This part joins a combat robot's body to its two wheel drives and should give a little when a wheel is struck. Datum: x across from the centre line, y up from the floor.

The body offers an upright plate, 125 mm wide, from y = 89.5 to 151.5, with ten M6 bolts: five at 25.4 mm pitch in rows at y = 103 and 136.

Each drive sits in a 50.8 mm square tube on the wheel axis, y = 32.5, from x = 216 to 343 on either side. Each takes six M4 screws at x = 222, 255 and 288, y = 15.5 and 49.5.

Each tyre's middle is at x = 360. It sees a 150 N rearward shove and a 500 N upward landing. The floor has 3 mm steps. Damp vans, dirty arenas. One a year, and mass is tight.

A rearward shove bends the part flat-wise over a long lever, so it works as a leaf spring. It is laser-cut from 4 mm tempered spring steel, which avoids hardening a large flat piece, then zinc plated and baked.

The worst section is the outer bolt line, 309 mm from the tyre's middle. The strip is 67 mm high there, less two 6.6 mm holes: 150 x 309 / (53.8 x 4² / 6) = 323 MPa, against about 1,200 at yield. A landing bends it on edge, where it is far stiffer: about 60 MPa.

The outline arches from the body down to the wheel axis. The ends are 50.8 mm high to back the square tubes over their full height, and clear the floor by 7.1 mm. They stop at x = 295, just past the last screws. Corners along the arch are rounded to 20 mm, to keep stress from gathering there.

The part in CadQuery (millimetres):

```python
"""Rear strip. Flat: x across the robot, y the height above the floor."""

import cadquery as cq

WHEEL_D = 65
WHEEL_R = WHEEL_D / 2
CLEAR = {3: 3.4, 4: 4.5, 5: 5.5, 6: 6.6, 8: 9, 12: 13}  # clearance holes
COVER_W = 50.8
STRIP_T, STRIP_TIP, STRIP_KNEE, STRIP_CROWN, STRIP_LOW, STRIP_HIGH, STRIP_R = 4, 295, 220, 62, 86, 153, 20
BOLT_PITCH = 25.4
BOLTS = 5
BOLT_Z = 119.5
BOLT_ROWS = 33
COVER_SCREW_AT, COVER_SCREW_PITCH, COVER_SCREW_ROWS = 255, 33, 34
SIDES = (-1, 1)  # right, left

STRIP_BOLTS = [((k - (BOLTS - 1) / 2) * BOLT_PITCH, BOLT_Z + row * BOLT_ROWS / 2) for row in SIDES for k in range(BOLTS)]
COVER_SCREWS = [(COVER_SCREW_AT + k * COVER_SCREW_PITCH, row * COVER_SCREW_ROWS / 2) for k in (-1, 0, 1) for row in SIDES]

low, high = WHEEL_R - COVER_W / 2, WHEEL_R + COVER_W / 2
half = [(STRIP_CROWN, STRIP_LOW), (STRIP_KNEE, low), (STRIP_TIP, low), (STRIP_TIP, high), (STRIP_KNEE, high), (STRIP_CROWN, STRIP_HIGH)]
points = half + [(-x, y) for x, y in half[::-1]]
strip = (
    cq.Workplane("XY")
    .polyline(points)
    .close()
    .extrude(STRIP_T)
    .edges("|Z and (not (<X or >X))")
    .fillet(STRIP_R)
    .edges("|Z and (<X or >X)")
    .fillet(3)
    .faces(">Z")
    .workplane(origin=(0, 0, STRIP_T))
    .pushPoints(STRIP_BOLTS)
    .hole(CLEAR[6])
    .pushPoints([(side * out, WHEEL_R + up) for side in SIDES for out, up in COVER_SCREWS])
    .hole(CLEAR[4])
)

result = strip
```
